One arm design serves all four corners of a folding quadcopter, 400,000 a year. x runs outward from the fold's axis, z up from the floor.

- Fold: posts of 5.46 mm meet at z 28, between faces at z 22.25 and 32.2. The stops touch the arm's sides at y ±7.5.
- Detent: a 6 mm square plunger at x 8.1 rises through the top. Its spring stands at z 23.3.
- Motor: 10 x 20 mm at x 52.2, shaft down, front face at z 27.5, 1.1 W of heat. Its 4.6 mm pinion is already on. A separate cap covers it above z 40.3.
- Rotor shaft: x 63, in two bushes 5 x 2.5 mm. The gear stays below z 26.5, the propeller above z 51.7.
- Lamp board: top at z 26.6, fixings at (37.7, ±3.4).
- Four 0.7 mm wires run inside. Covers close the underside below z 27, and their rib at x 21 reaches z 25.8.

Loads: 0.85 N up at the rotor, 5 N sideways by hand.

The arm joins a hinge, a gearbox and a cable duct, and it must be light. Moulded ABS with a 1 mm skin does it in one piece.

It is a channel, open below, so wires and boards are laid in and the mould draws straight. A spine stiffens it against bending, and two crossed ribs against twisting. A bulkhead 2.4 mm thick backs the sides where the stops hit.

The motor drops in from above, and its pinion passes a 5 mm hole in the socket's floor. Two jaws grip the lower 11.8 mm of the can with crush ribs, 0.09 mm tight. Between them 64° of the can lies bare on each side, with windows in the skin for cooling.

A tower up to z 51.2 holds one bush at each end. Their middles are 22.3 mm apart, which keeps the shaft upright.

At x 21 a cross rib has slots 1.5 mm wide. With the cover's rib they leave 1.2 mm for two layers of wire, 1.4 mm thick, and so hold them against a pull.

The model, in FreeCAD:

```python
"""Arm."""

import math
import FreeCAD as App
import Part
from FreeCAD import Vector

ARM_LENGTH = 63
SKIN = 1.0
DRAFT, PIN_DRAFT = 1, 0.6
PLAY = 0.2
CRUSH = 0.045
BARB = 0.65
CATCH_GAP = 0.1
ARM_HALF = 7.5
ARM_BOTTOM = 22.3
ARM_SEAM = 27
ARM_TOP = 32
POD_RADIUS = 13
POD_NECK = 49.5
FAIRING, FAIRING_TOP, FAIRING_CREST = [(33, 6.3), (51, 7.4), (59.8, 10.3), (63, 5)], 40.3, 53
FAIRING_WINDOWS = [[(53.8, 6.9), (56.2, 7.7), (55.2, 10.7), (52.8, 9.9)], [(60.7, 6), (62.9, 7.3), (61.3, 10), (59.1, 8.7)]]
TOWER_D, TOWER_TOP = 8.6, 51.2
POD_HOOK_ANGLE, POD_HOOK_RADIUS, POD_CATCH_Z = 73, 11, 29.9
COVER_SCREW = (28.3, 4.6)
CAP_SCREW, WIRE_DROP_X, WIRE_CLAMP_X, WIRE_CLAMP_GAP = (58.2, 5.7), 44.5, 21, 1.2
WIRE_SLOT_Y, WIRE_SLOT_WIDTH, WIRE_JAW_HALF = 2.3, 1.5, 4.2
STOP_X, BULKHEAD, SPINE_END, SPINE_Z = 8.3, 2.4, 34.8, 24.8
POST_D = 5.5
POST_JOINT_Z = 28
SLEEVE_D = 8
DETENT_X = 8.1
PLUNGER_WIDTH = 6
POCKET_Z = ARM_BOTTOM + SKIN
MODULE = 0.4
PINION_TEETH = 9
WHEEL_TEETH = 45
MOTOR_X = ARM_LENGTH - MODULE * (PINION_TEETH + WHEEL_TEETH) / 2
MOTOR_D = 10
MOTOR_Z = 27.5
SOCKET_OPENING = 64  # degrees of the can that lie bare on each side
BUSH_D = 5
BUSH_LENGTH = 2.5
LOWER_BUSH_Z = 26.6
UPPER_BUSH_Z = TOWER_TOP + PLAY - BUSH_LENGTH
LAMP_AT, LAMP_SIZE, LAMP_Z = (40.7, 0), (11, 11, 0.8), 25.8
LAMP_HOLES = [(-3, 3.4), (-3, -3.4)]


def tan(angle):
    return math.tan(math.radians(angle))


def polar(radius, angle, about=(0, 0)):
    return about[0] + radius * math.cos(math.radians(angle)), about[1] + radius * math.sin(math.radians(angle))


def shifted(points, by):
    return [(x + by[0], y + by[1]) for x, y in points]


def across_arm(points):
    """The points on one side of an arm's axis, followed by those on the other."""
    return [*((x, -y) for x, y in points), *reversed(points)]


def box_points(x0, x1, y0, y1):
    return [(x0, y0), (x1, y0), (x1, y1), (x0, y1)]


def placed(shape, centre, angle):
    """A copy of the shape, turned about z and then moved to centre."""
    return shape.rotated(Vector(0, 0, 0), Vector(0, 0, 1), angle).translated(Vector(centre[0], centre[1], 0))


def plan(points, inset, z):
    """The outline of a polygon at height z, moved in by inset."""
    area = sum(x0 * y1 - x1 * y0 for (x0, y0), (x1, y1) in zip(points, [*points[1:], points[0]]))
    corners = [Vector(x, y, z) for x, y in (points if area > 0 else points[::-1])]
    inward = [Vector(0, 0, 1).cross(b - a).normalize() for a, b in zip(corners, [*corners[1:], corners[0]])]
    moved = [p + (m + n) * (inset / (1 + m.dot(n))) for p, m, n in zip(corners, [inward[-1], *inward[:-1]], inward)]
    return Part.makePolygon([*moved, moved[0]])


def standing(points, z, top, taper=PIN_DRAFT):
    """A rib or block that has the outline of points at its free end, top, and thickens toward its root, z."""
    return Part.makeLoft([plan(points, -abs(top - z) * tan(taper), z), plan(points, 0, top)], True, True)


def turned(profile, centre=(0, 0)):
    """A profile of (radius, z), revolved about z."""
    points = [Vector(r, 0, z) for r, z in profile]
    face = Part.Face(Part.makePolygon([*points, points[0]]))
    solid = face.revolve(Vector(0, 0, 0), Vector(0, 0, 1), 360)
    return solid.translated(Vector(centre[0], centre[1], 0))


def posts(places, diameter, z, top, taper=PIN_DRAFT):
    """Round bosses, or the pins that form holes: diameter at the free end, top, and thicker toward the root, z."""
    root = diameter / 2 + abs(top - z) * tan(taper)
    return [turned([(0, z), (root, z), (diameter / 2, top), (0, top)], place) for place in places]


def pilots(places, size, mouth, floor):
    """Pilot holes for thread-forming screws, 0.8 d, with a lead-in."""
    way = math.copysign(1, floor - mouth)
    profile = [(0, mouth), (0.55 * size, mouth), (0.41 * size, mouth + way * 0.3), (0.41 * size - abs(floor - mouth) * tan(PIN_DRAFT), floor), (0, floor)]
    return [turned(profile, place) for place in places]


def crush_ribs(centre, diameter, z, top):
    """Four straight ribs in a seat, which grip a part of this diameter."""
    rib = Part.makeBox(0.4, 0.8, top - z, Vector(diameter / 2 - CRUSH, -0.4, z))
    return [placed(rib, centre, angle) for angle in (45, 135, 225, 315)]


ROTOR, MOTOR, DETENT = (ARM_LENGTH, 0), (MOTOR_X, 0), (DETENT_X, 0)


def at_pod_hooks(shape):
    return [placed(shape, ROTOR, side * POD_HOOK_ANGLE) for side in (1, -1)]


def arm_outline(inset, z):
    """The beam and the round pod, with a fillet of 6 on each side of the neck."""
    reach = math.hypot(POD_NECK - ARM_LENGTH, ARM_HALF)
    touch = math.degrees(math.atan2(ARM_HALF, POD_NECK - ARM_LENGTH) - math.acos(POD_RADIUS / reach))
    nx, ny = polar(1, touch)
    neck = (ARM_LENGTH + (POD_RADIUS + 6 - (ARM_HALF + 6) * ny) / nx, ARM_HALF + 6)
    side = [
        polar(POD_RADIUS - inset, touch, ROTOR),
        polar(6 + inset, touch - 180, neck),
        polar(6 + inset, (touch - 270) / 2, neck),
        polar(6 + inset, -90, neck),
        (0, ARM_HALF - inset),
    ]
    left = [Vector(x, y, z) for x, y in side]
    right = [Vector(x, -y, z) for x, y in side]
    curves = [
        Part.Arc(right[0], Vector(ARM_LENGTH + POD_RADIUS - inset, 0, z), left[0]),
        Part.LineSegment(left[0], left[1]),
        Part.Arc(left[1], left[2], left[3]),
        Part.LineSegment(left[3], left[4]),
        Part.Arc(left[4], Vector(inset - ARM_HALF, 0, z), right[4]),
        Part.LineSegment(right[4], right[3]),
        Part.Arc(right[3], right[2], right[1]),
        Part.LineSegment(right[1], right[0]),
    ]
    return Part.Wire([curve.toShape() for curve in curves])


def under_crest(top, crest, tail, inset=0.0):
    """All that lies under a line that is level at top from crest outward, and curves down to the point tail."""
    radius = ((crest - tail[0]) ** 2 + (top - tail[1]) ** 2) / (2 * (top - tail[1]))
    centre, r = (crest, top - radius), radius - inset
    start, middle, end = [Vector(x, -30, z) for x, z in (polar(r, angle, centre) for angle in (180, 135, 90))]
    low = centre[1] - 30
    rest = Part.makePolygon([end, Vector(crest + 40, -30, end.z), Vector(crest + 40, -30, low), Vector(start.x, -30, low), start])
    outline = Part.Wire([Part.Arc(start, middle, end).toShape(), *rest.Edges])
    return Part.Face(outline).extrude(Vector(0, 60, 0))


def under_fairing(inset=0.0):
    return under_crest(FAIRING_TOP, FAIRING_CREST, (FAIRING[0][0], ARM_TOP), inset)


def arm_skin(inset=0.0):
    """The beam, pod and fairing of an arm as a solid, or the room within a wall of inset."""
    foot, head = ARM_TOP - 1.5, FAIRING_TOP + 1
    outline = across_arm(FAIRING)
    fairing = Part.makeLoft([plan(outline, inset, foot), plan(outline, inset + (head - foot) * tan(DRAFT), head)], True, True)
    fairing = fairing.common(under_fairing(inset))
    shoulder, top = ARM_TOP - 0.7 - inset * tan(22.5), ARM_TOP - inset
    drawn_in = inset + (shoulder - ARM_SEAM) * tan(DRAFT)
    beam = Part.makeLoft([arm_outline(inset, ARM_SEAM), arm_outline(drawn_in, shoulder), arm_outline(drawn_in + top - shoulder, top)], True, True)
    return beam.fuse(fairing)


def arm_outside():
    return arm_skin().fuse(posts([ROTOR], TOWER_D - 0.2, ARM_TOP, TOWER_TOP)[0])


def sleeve_bore(mouth):
    """The half of the fold's bore that runs from mouth, with its lead-in, to where the two posts meet."""
    waist, way = (POST_D + PLAY - 0.05) / 2, math.copysign(1, POST_JOINT_Z - mouth)
    wide = waist + abs(mouth - POST_JOINT_Z) * tan(PIN_DRAFT)
    return turned([(0, mouth), (wide + 0.3, mouth), (wide, mouth + way * 0.3), (waist, POST_JOINT_Z), (0, POST_JOINT_Z)])


def plunger_outline(inset, z):
    points = []
    for turn in (0, 90, 180, 270):
        corner = polar((PLUNGER_WIDTH / 2 - 1) * math.sqrt(2), turn + 45, DETENT)
        for angle in (turn, turn + 45, turn + 90):
            x, y = polar(1 - inset, angle, corner)
            points.append(Vector(x, y, z))
    edges = []
    for i in (0, 3, 6, 9):
        edges.append(Part.Arc(points[i], points[i + 1], points[i + 2]).toShape())
        edges.append(Part.LineSegment(points[i + 2], points[(i + 3) % 12]).toShape())
    return Part.Wire(edges)


def round_plunger(gap, bottom, taper):
    """The plunger's outline, wider by gap at the arm's top, from there down to bottom."""
    return Part.makeLoft([plunger_outline(-gap, ARM_TOP), plunger_outline((ARM_TOP - bottom) * tan(taper) - gap, bottom)], True, True)


def socket_jaws():
    """The motor's socket: a floor and two jaws, between which the can lies bare toward the fairing's windows"""
    socket = posts([(0, 0)], MOTOR_D + 2.1, FAIRING_TOP, MOTOR_Z - 0.9)[0]
    opening = standing([(0, 0), polar(MOTOR_D, -SOCKET_OPENING / 2), polar(MOTOR_D, SOCKET_OPENING / 2)], MOTOR_Z - 1, FAIRING_TOP)
    for angle in (90, 270):
        socket = socket.cut(placed(opening, (0, 0), angle))
    socket = socket.fuse(posts([(0, 0)], MOTOR_D - 0.6, MOTOR_Z, MOTOR_Z - 0.9, 0)[0])
    return socket.translated(Vector(MOTOR_X, 0, 0))


def arm_recesses():
    """What is sunk into an arm from above: the fairing's windows, the motor's socket with its air ways, the upper bush's seat, the top of the sleeve's bore, the plunger's pocket and the slots of the pod cover's hooks."""
    grip, seat = MOTOR_D / 2, BUSH_D / 2
    recesses = []
    for window in FAIRING_WINDOWS:
        for side in (1, -1):
            recesses.append(standing([(x, side * y) for x, y in window], FAIRING_TOP + 0.5, ARM_TOP + 0.4))
    recesses.append(standing(box_points(MOTOR_X - 2.3, MOTOR_X + 0.8, -grip - 1, grip + 1), FAIRING_TOP + 0.5, FAIRING_TOP - 2))
    recesses.append(turned([(0, MOTOR_Z), (grip, MOTOR_Z), (grip + (FAIRING_TOP - MOTOR_Z) * tan(PIN_DRAFT), FAIRING_TOP - 0.4), (grip + 0.4, FAIRING_TOP), (0, FAIRING_TOP)], MOTOR))
    recesses.append(turned([(0, UPPER_BUSH_Z), (seat, UPPER_BUSH_Z), (seat, TOWER_TOP - 0.3), (seat + 0.2, TOWER_TOP), (0, TOWER_TOP)], ROTOR))
    recesses.append(sleeve_bore(ARM_TOP))
    recesses.append(round_plunger(0.09, POCKET_Z, PIN_DRAFT))
    recesses.append(round_plunger(0.29, ARM_TOP - 0.3, 45))
    recesses += at_pod_hooks(standing(box_points(POD_HOOK_RADIUS - 1.7, POD_HOOK_RADIUS + BARB + PLAY, -1.8, 1.8), ARM_TOP + 0.5, POD_CATCH_Z - CATCH_GAP))
    return recesses


def wire_jaw():
    """A cross rib that comes down on the cover's ribs. A slot on each side of the spine keeps the wires two abreast, in two layers"""
    tip = ARM_SEAM - WIRE_CLAMP_GAP
    slot, shoulder = (WIRE_SLOT_Y - WIRE_SLOT_WIDTH / 2, WIRE_SLOT_Y + WIRE_SLOT_WIDTH / 2), (WIRE_JAW_HALF, 20)
    jaw = standing(box_points(WIRE_CLAMP_X - 0.48, WIRE_CLAMP_X + 0.48, -ARM_HALF, ARM_HALF), ARM_TOP, tip)
    for side in (1, -1):
        for near, far in (slot, shoulder):
            jaw = jaw.cut(standing(box_points(WIRE_CLAMP_X - 1, WIRE_CLAMP_X + 1, side * near, side * far), tip, ARM_SEAM))
    return jaw


def make_arm():
    """A channel that is open below, from the sleeve at its root to the motor's socket and the shaft's tower."""
    cover_screws, (lamp_screw, lamp_peg) = across_arm([COVER_SCREW]), shifted(LAMP_HOLES, LAMP_AT)
    lamp_top, seat, tower_foot = LAMP_Z + LAMP_SIZE[2], BUSH_D / 2, LOWER_BUSH_Z + PLAY
    fittings = posts([(0, 0)], SLEEVE_D - 0.2, ARM_TOP, ARM_BOTTOM)
    fittings.append(round_plunger(SKIN + 0.05, ARM_BOTTOM, PIN_DRAFT))
    fittings.append(standing(box_points(0, DETENT_X, -2.4, 2.4), ARM_TOP, ARM_BOTTOM))
    fittings += posts(cover_screws, 3.9, ARM_TOP, ARM_SEAM)
    fittings += posts([lamp_screw, lamp_peg], 3.1, FAIRING_TOP, lamp_top)
    fittings.append(socket_jaws())
    fittings += posts([ROTOR], BUSH_D + 2.2, FAIRING_TOP, tower_foot)
    fittings.append(standing(box_points(MOTOR_X, ARM_LENGTH, -0.8, 0.8), FAIRING_TOP, ARM_SEAM))
    # A spine against bending, a bulkhead behind the stop, the upper jaw of the wires' clamp, and a cross between them against twisting
    fittings.append(standing(box_points(DETENT_X, SPINE_END, -0.52, 0.52), FAIRING_TOP, SPINE_Z))
    fittings.append(standing(box_points(STOP_X - BULKHEAD / 2, STOP_X + BULKHEAD / 2, -ARM_HALF, ARM_HALF), ARM_TOP, ARM_SEAM))
    fittings.append(wire_jaw())
    brace = standing(box_points(-10, 10, -0.48, 0.48), ARM_TOP, ARM_SEAM)
    fittings += [placed(brace, ((STOP_X + WIRE_CLAMP_X) / 2 + 0.5, 0), turn) for turn in (45, -45)]
    fittings += at_pod_hooks(standing(box_points(POD_HOOK_RADIUS + 0.1, POD_RADIUS, -1.7, 1.7), ARM_TOP, ARM_SEAM))

    below = Part.Face(arm_outline(SKIN / 2, ARM_SEAM)).extrude(Vector(0, 0, ARM_BOTTOM - ARM_SEAM))
    room = arm_skin(SKIN / 2).fuse(below)
    fitted = fittings[0].multiFuse(fittings[1:]).common(room)

    arm = arm_outside().cut(arm_skin(SKIN))
    arm = arm.multiFuse([*fitted.Solids, *posts([lamp_peg], 1.4, lamp_top, LAMP_Z - 0.4, 0)])
    arm = arm.cut(arm_recesses())
    arm = arm.cut(sleeve_bore(ARM_BOTTOM))
    arm = arm.cut(posts([MOTOR], 5, ARM_BOTTOM, MOTOR_Z, 0))
    shoulder = LOWER_BUSH_Z + BUSH_LENGTH
    arm = arm.cut(turned([(0, tower_foot), (seat + 0.2, tower_foot), (seat, tower_foot + 0.3), (seat, shoulder), (2.1, shoulder), (1.9, UPPER_BUSH_Z), (0, UPPER_BUSH_Z)], ROTOR))
    ribs = crush_ribs(MOTOR, MOTOR_D, MOTOR_Z, FAIRING_TOP - 1)
    ribs += crush_ribs(ROTOR, BUSH_D, tower_foot + 0.4, shoulder)
    ribs += crush_ribs(ROTOR, BUSH_D, UPPER_BUSH_Z, TOWER_TOP - 0.4)
    arm = arm.multiFuse(ribs)
    holes = pilots(cover_screws, 1.4, ARM_SEAM, ARM_TOP - 0.9)
    holes += pilots([lamp_screw], 1.4, lamp_top, lamp_top + 6)
    holes += posts(across_arm([CAP_SCREW]), 1.4 + PLAY, FAIRING_TOP - 2, FAIRING_TOP, 0)
    holes += posts([(WIRE_DROP_X, 0)], 2.6, ARM_TOP + 3, FAIRING_TOP)
    return arm.cut(holes).removeSplitter()


result = make_arm()
Part.show(result)
```
